A preloaded ball nut is made of two halves, and this is the one without a flange. It is wound against the other until the drag is right; its angle must then be locked against 16 N m. The joint face is the datum. The other half meets it there with a ring face reaching 49.7 mm across and a spigot 42.9 mm wide and 3.8 long. Balls of 6 mm run on a 33 mm circle, 10 mm lead, right-handed, round a 31.5 mm shaft, and press this half onto the joint with up to 10 kN. Three deflectors, each 14 x 31 mm, are centred at 16.1, 29.4 and 42.7 mm, 120 degrees apart. A wiper 40.1 mm wide and 7.5 long closes the far end. All of it must pass through a 50 mm bore. Plan for 200 a year, running in grease with coolant outside.

Thrust leaves through the joint, so that face is ground square to the track. It has 400 mm² of contact, or 25 N/mm² at 10 kN. The piece is turned from 31CrMoV9, windows and track are milled, and the track is lapped after nitriding, which distorts it little.

The socket is 43 mm wide and 4 deep. Its 0.1 mm of play on the spigot is there to let this half centre on its own balls, and the spigot doesn't touch the bottom. The socket's corner radius is 0.4 mm and starts 3.6 mm deep, just where the 0.2 mm bevel of the spigot's end does, so all of that play is left. A radius of 0.6 mm would meet the spigot's end and leave 0.03 mm. Two M3 holes, 2.2 mm from the joint and opposite each other, take cone-point screws that bite into the spigot. Without any friction in the joint each would hold 15,900 / (2 x 21) = 380 N. The holes also guide the drill that spots their dimples, once the drag is set.

The body is 49.7 mm across and 66 long. A recess of 40.5 x 9 mm takes the wiper wholly inside, with two radial M4 holes for the screws that key it.

The model, in CadQuery:

```python
"""Plain nut."""

from math import cos, pi, radians, sin, sqrt
import cadquery as cq

LEAD = 10
BALL_D, BALL_CIRCLE_D = 6, 33
ARCH_R, CONTACT_ANGLE = 3.17, 45  # gothic arch, 0.528 of the ball
CONTACT_CLIMB = 5  # the helix and the working thrust move the contact so many degrees up the flank
FLANK_PLAY = 0.018  # along the screw: each ball bears at two points, clear of the other flanks
ROOT_R = 2.5
ARCH_RADIAL = (ARCH_R - BALL_D / 2) * cos(radians(CONTACT_ANGLE - CONTACT_CLIMB))
ARCH_AXIAL = (ARCH_R - BALL_D / 2) * sin(radians(CONTACT_ANGLE - CONTACT_CLIMB)) - FLANK_PLAY
ARCH_TIP, ARCH_SIDE = sqrt(ARCH_R**2 - ARCH_AXIAL**2) - ARCH_RADIAL, sqrt(ARCH_R**2 - ARCH_RADIAL**2) - ARCH_AXIAL
CIRCUITS = 3
EDGE = 0.4
BREAK = 0.2
FILLET = 0.4  # in the socket, a larger one would meet the spigot's end and take up its play
FLATS = 62
PILOT_D = 50 - 0.02
BODY_D = 49.7
SEAM, PLAIN_L = 80, 66
BORE_D, BORE_CHAMFER = 34.5, 1.5  # the chamfers blunt the ends of the track
SPREAD = 0.06  # offset of the two halves' tracks: 0.035 takes up the play, 0.025 is about 3.5 kN of preload
SOCKET_D = 43
SOCKET_L = 4
LOCK_D, LOCK_MOUTH, LOCK_ANGLES = 3, 3.3, (96, 276)
LOCK_Z = 2.2
LOCK_L = 4
WINDOW_W, WINDOW_L, WINDOW_SLANT = 14, 31, 30
WINDOW_Z, WINDOW_ANGLE = 36, 185
WINDOW_STEP, HALF_STEP = LEAD + LEAD / CIRCUITS, 6 * LEAD + SPREAD
PLAIN_WINDOW_Z = WINDOW_Z + HALF_STEP - SEAM
THROAT_W, THROAT_R = 18, 5.5  # under two seats the window narrows, and leaves a wall to the next circuit
THROAT_H = 10
SEAT_H = 19
CHANNEL_D = 6.35
RETURN_ANGLE = 45
LIFT = 2.4
MOUTH_ANGLE, LEAD_IN = 47, 15  # from each mouth the track tapers from the channel's size to the ball's
RECESS_D = 40.5
REAR_FLOOR = PLAIN_L - 9
SCREW_D, SCREW_L, SCREW_MOUTH, SCREW_Z = 4, 6, 4.8, 3.5
REAR_SCREWS = LOCK_ANGLES


def turned(angle, z=0):
    """A turn about the screw's axis and a shift along it."""
    return cq.Location((0, 0, z), (0, 0, 1), angle)


def radial(z, angle, r=0):
    """A place at radius r whose z points outward and whose x runs along the screw."""
    return turned(angle) * cq.Location(cq.Plane((r, 0, z), (0, 0, 1), (1, 0, 0)))


def windows(first):
    """Height and angle of each window of a nut half."""
    return [(first + i * WINDOW_STEP, WINDOW_ANGLE + i * 360 / CIRCUITS) for i in range(CIRCUITS)]


def track_phase(first):
    """Height at which the track passes angle 0: each window is centred on a crest."""
    return (first + LEAD / 2 - LEAD * WINDOW_ANGLE / 360) % LEAD


def track_angle(z, phase):
    return (z - phase) * 360 / LEAD


def ball_centre(angle):
    """A point of the closed circuit, in its window's frame: helix outside the window, S-curve over the crest inside."""
    t = max(-1, min(1, angle / RETURN_ANGLE))
    r = BALL_CIRCLE_D / 2 + LIFT * (1 - abs(t) ** 3) ** 2
    return cq.Vector(LEAD * (angle / 360 - sin(t * pi / 2) / 2), -r * sin(radians(angle)), r * cos(radians(angle)))


def across_circuit(angle):
    """The plane square to the balls' way, its x toward the screw's axis."""
    heading = ball_centre(angle + 0.1) - ball_centre(angle - 0.1)
    inward = cq.Vector(0, 0, 1).cross(heading).cross(heading)
    return cq.Plane(ball_centre(angle), inward, heading)


def track_section():
    """The shaft's and the nut's gothic arch, face to face."""
    r = BALL_CIRCLE_D / 2
    tips = [(r - ARCH_TIP, 0), (r, ARCH_SIDE), (r + ARCH_TIP, 0), (r, -ARCH_SIDE)]
    outline = cq.Workplane("XY").moveTo(*tips[-1])
    for tip in tips:
        outline = outline.radiusArc(tip, ARCH_R)
    return cq.Sketch().face(outline.wire().val()).vertices("<X or >X").fillet(ROOT_R)


def one_turn(section):
    path = cq.Wire.makeHelix(LEAD, LEAD, BALL_CIRCLE_D / 2)
    return cq.Workplane("XZ").placeSketch(section).sweep(path, isFrenet=True).val()


def plain_outlines():
    """(r, z) of the outside, the inside and the rounded corners, from the seam."""
    body, socket, bore, recess = BODY_D / 2, SOCKET_D / 2, BORE_D / 2, RECESS_D / 2
    outside = [(body - BREAK, 0), (body, BREAK), (body, PLAIN_L - EDGE), (body - EDGE, PLAIN_L)]
    inside = [(socket + EDGE, 0), (socket, EDGE), (socket, SOCKET_L), (bore + BORE_CHAMFER, SOCKET_L), (bore, SOCKET_L + BORE_CHAMFER),
              (bore, REAR_FLOOR - BORE_CHAMFER), (bore + BORE_CHAMFER, REAR_FLOOR), (recess, REAR_FLOOR),
              (recess, PLAIN_L - EDGE), (recess + EDGE, PLAIN_L)]
    return outside, inside, [(socket, SOCKET_L), (recess, REAR_FLOOR)]


def throat():
    """The window's outline under its seats."""
    return (
        cq.Sketch()
        .slot(WINDOW_L - WINDOW_W, WINDOW_W, angle=90 - WINDOW_SLANT)
        .rect(THROAT_W, WINDOW_L, mode="i")
        .vertices("<X or >X")
        .fillet(THROAT_R)
    )


def window(height):
    """The throat from a height up to the seats, and the slanted oblong from there outward."""
    seats = cq.Workplane("XY", origin=(0, 0, SEAT_H))
    oblong = seats.slot2D(WINDOW_L, WINDOW_W, 90 - WINDOW_SLANT).extrude(FLATS / 2 - SEAT_H)
    neck = cq.Workplane("XY", origin=(0, 0, height)).placeSketch(throat()).extrude(SEAT_H - height)
    return oblong.union(neck).val()


def lead_in():
    """The taper in which a ball takes up its load."""
    sections = [
        cq.Workplane(across_circuit(MOUTH_ANGLE + share * LEAD_IN))
        .circle((CHANNEL_D - share * (CHANNEL_D - BALL_D)) / 2)
        .val()
        for share in (-0.4, 0, 0.4, 0.8, 1.2)
    ]
    return cq.Solid.makeLoft(sections)


def countersunk(body, place, diameter, mouth, depth):
    """The body with a countersunk hole drilled at a place."""
    return body.copyWorkplane(cq.Workplane(cq.Plane(place))).cskHole(diameter, mouth, 90, depth)


# turned body
outside, inside, corners = plain_outlines()
profile = cq.Sketch().polygon([*outside, *reversed(inside), outside[0]])
for r, z in corners:
    profile = profile.reset().vertices(cq.selectors.NearestToPointSelector((r, z, 0))).fillet(FILLET)
nut = cq.Workplane("XZ").placeSketch(profile.reset()).revolve(360, (0, 0, 0), (0, 1, 0))

# ball track
turn = one_turn(track_section())
phase = track_phase(PLAIN_WINDOW_Z)
for z in range(-BALL_D, PLAIN_L + BALL_D, LEAD):
    nut = nut.cut(cq.Workplane(obj=turn.moved(turned(track_angle(z, phase), z))))

# windows and lead-ins
taper = lead_in()
for tool in (window(THROAT_H), taper, taper.moved(turned(180))):
    for z, angle in windows(PLAIN_WINDOW_Z):
        nut = nut.cut(cq.Workplane(obj=tool.moved(radial(z, angle))))

# holes of the wiper screws
for angle in REAR_SCREWS:
    nut = countersunk(nut, radial(REAR_FLOOR + SCREW_Z, angle, PILOT_D / 2), SCREW_D, SCREW_MOUTH, SCREW_L)

for angle in LOCK_ANGLES:
    nut = countersunk(nut, radial(LOCK_Z, angle, BODY_D / 2), LOCK_D, LOCK_MOUTH, LOCK_L)

result = nut
```
